We need the power button in the roof of a small drone. A finger presses it, and it works a tactile switch on the board below. Take the top of the switch's plunger as datum, z up. The plunger is 1.8 mm across and travels 0.25 mm. The board lies at z = −2.5 and carries a ring of lamps round the switch, whose light must show through the button. The roof has a 14.3 mm hole on the same axis. The boss round that hole ends at z = 2.2 on the inside, and the outer skin is at about z = 4.1. An antenna block, 1.5 mm high over the datum, begins 12.5 mm from the axis. The button must not fall out when the aircraft is turned over. It goes in from inside, before the board. Outdoor use, 3,000 a year.

Light has to pass, so I mould it in translucent polycarbonate, in a UV-stabilised grade, because the plain one yellows outdoors. The body is 14 mm across, which leaves 0.15 mm all round in the hole. A 16 mm flange, 1 mm thick, stays behind the roof and traps the button; its top is at 1.9, so it has 0.3 mm of play under the boss. The flange also stays well inside the antenna's 12.5 mm.

The underside is hollow, with a roof of 1.2 to 1.35 mm and a skirt of about the same. That keeps the walls even and lets the lamps shine up into it. A single 2.4 mm stem in the middle meets the 1.8 mm plunger, so a small offset doesn't matter. At its root the stem is 2.5 mm thick, nearly twice the roof, so a shallow sink mark can show in the middle of the top; a fine matt texture there makes it less visible and spreads the lamps' light. The top is slightly domed and ends at 4.25, nearly flush with the skin, so little stands out to be pressed by accident. The flange's edge takes parting line and gate, out of sight.

The part in FreeCAD (millimetres):

```python
"""Button. Its origin is the end of its stem, on the switch."""

import FreeCAD as App
import Part
from FreeCAD import Vector

BUTTON_D = 14


def half_section(points):
    """The face to revolve about z, from (radius, z) points."""
    corners = [Vector(x, 0, z) for x, z in points]
    return Part.Face(Part.makePolygon(corners + corners[:1]))


def turned(points):
    return half_section(points).revolve(Vector(0, 0, 0), Vector(0, 0, 1), 360)


r = BUTTON_D / 2
button = turned([(0, 0), (1.2, 0), (1.25, 2.9), (r - 1.2, 2.9), (r - 1.1, 0.9), (r + 1, 0.9), (r + 1, 1.9), (r, 1.9), (r, 4.1), (0, 4.25)])

# round the rim of the top
rim = [e for e in button.Edges if isinstance(e.Curve, Part.Circle) and abs(e.CenterOfMass.z - 4.1) < 0.01]
button = button.makeFillet(0.6, rim)

result = button
Part.show(result)
```
